Design the seat between a rubber-metal damper and the stand that carries a granite table. The damper has a flat round steel base, 125 mm in diameter, with a central M16 stud 16 mm long. Below is the top of a square steel tube, 80 mm wide with 12 mm corner radii, so only a 56 mm strip is flat. An 18 mm hole in the tube lies on the stud's axis. At two of a machine's three seats the tube ends 40 mm from that axis.

The damper screws in from above and must be supported over its whole base. The heaviest load is 11 kN, straight down. The seat stays on the stand for good. Three are fitted to each machine, and we build 200 machines a year.

The damper's base is more than twice as wide as the flat of the tube, so the seat has to spread the load over an overhang. A disc of 125 mm matches the base and supports all of it.

I make it 16 mm thick, for two reasons. The stud is 16 mm long and then uses its full thread. The overhang also stays stiff: 11 kN over the disc is 0.9 MPa, and a strip reaching 34.5 mm past the tube's flat sees about 12 MPa in bending. Mild steel takes many times that. Where the tube ends, the disc reaches 22.5 mm past it, which bends it less.

S235 also suits the weld to the tube. The disc is cut from plate and tapped M16 right through at its centre. It needs no other feature, because the stud centres the damper and the weld holds the seat.

The model, in OpenSCAD:

```openscad
// Damper seat.

$fn = 192;

BOSS_T = 16;
SPINDLE_D = 16;
DAMPER_D = 125;
eps = 0.01;

module damper_seat() {
    difference() {
        cylinder(d = DAMPER_D, h = BOSS_T);
        translate([0, 0, -eps])
            cylinder(d = SPINDLE_D, h = BOSS_T + 2 * eps);
    }
}

damper_seat();
```
